Please design the wheel that guides and supports a rubber track on a slope mower; idlers and road wheels are to be the same, 3,600 a year in all. The axle's centre is 80 mm from the track's inner face. The track has drive pockets 13 wide along its middle and guide horns 34 apart, 22 high, so the wheel runs on the lands beside the pockets and between the horns. It turns on two sealed bearings 20 x 47 x 14, side by side, meeting at the track's middle. The beam's plates stand 72 apart around it. Worst loads are 2,500 N radially, from track pull and weight together, and 550 N sideways at the rim when the mower crosses a bank. It lives in mud, water and grit, and must not need grease.

At 3,600 a year a pattern pays, and cast iron stands grit well, so the wheel is sand cast round a core. Only tread, hub faces and bore are turned.

The tread is 160 across and 30 wide: 2 mm of air to each horn, and 7.5 mm bearing on each side of the pocket, inside the 1 mm chamfers. Rim and hub are joined by a plain 5 mm web in the middle, with 2 degrees of draft and 4 mm fillets. A 550 N side load on 80 mm gives 44 N m. Spread round the 62 mm hub that bends the web to at most about 110 MPa.

The hub is 40 wide. Its bore is 46.98, a light press on the bearings' outer rings, since those turn while the load stands still. A 41 mm shoulder stops them at one end and a circlip groove, 49.5 across, at the other, so both go in from one side and come out again.

CAD program (CadQuery, mm):

```python
"""Wheel. Tread, hub faces and bore are turned."""

import math
import cadquery as cq

WHEEL_R, RIM_W, RIM_T, WEB_T = 80, 30, 6, 5  # the rim runs on the lands beside the pockets
WHEEL_HUB_D, WHEEL_HUB_W, WHEEL_SHOULDER_D = 62, 40, 41
BEARING_D = 47
BEARING_W = 14
BEARING_SEAT = BEARING_D - 0.02
CLIP_D, CLIP_SLOT = 49.5, 1.85  # DIN 472 47


def wheel_side():
    """The cast face from hub to rim, with 2 degrees of draft."""
    draft, inside = math.tan(math.radians(2)), WHEEL_R - RIM_T
    return [
        (WHEEL_HUB_D / 2 - WHEEL_HUB_W / 2 * draft, WHEEL_HUB_W / 2),
        (WHEEL_HUB_D / 2, WEB_T / 2),
        (inside, WEB_T / 2),
        (inside + RIM_W / 2 * draft, RIM_W / 2),
    ]


hub, rim, seat, groove = WHEEL_HUB_W / 2, RIM_W / 2, BEARING_SEAT / 2, BEARING_W + CLIP_SLOT
side = wheel_side()
lip = side[-1][0]
half = [*side, (WHEEL_R - 1, rim), (WHEEL_R, rim - 1)]
bore = [
    (WHEEL_SHOULDER_D / 2, -hub),
    (WHEEL_SHOULDER_D / 2, -BEARING_W),
    (seat, -BEARING_W),
    (seat, BEARING_W),
    (CLIP_D / 2, BEARING_W),
    (CLIP_D / 2, groove),
    (seat, groove),
    (seat, hub - 1),
    (seat + 1, hub),
]

wheel = (
    cq.Workplane("XZ")
    .polyline([*half, *[(r, -z) for r, z in half[::-1]], *bore])
    .close()
    .revolve(360, (0, 0, 0), (0, 1, 0))
)

# web into hub and rim
wheel = (
    wheel.edges("%CIRCLE")
    .filter(lambda e: abs(abs(e.Center().z) - WEB_T / 2) < 0.01)
    .fillet(4)
)

# inner lips of the rim
wheel = (
    wheel.edges("%CIRCLE")
    .filter(lambda e: abs(e.radius() - lip) < 0.01)
    .fillet(2)
)

result = wheel
```
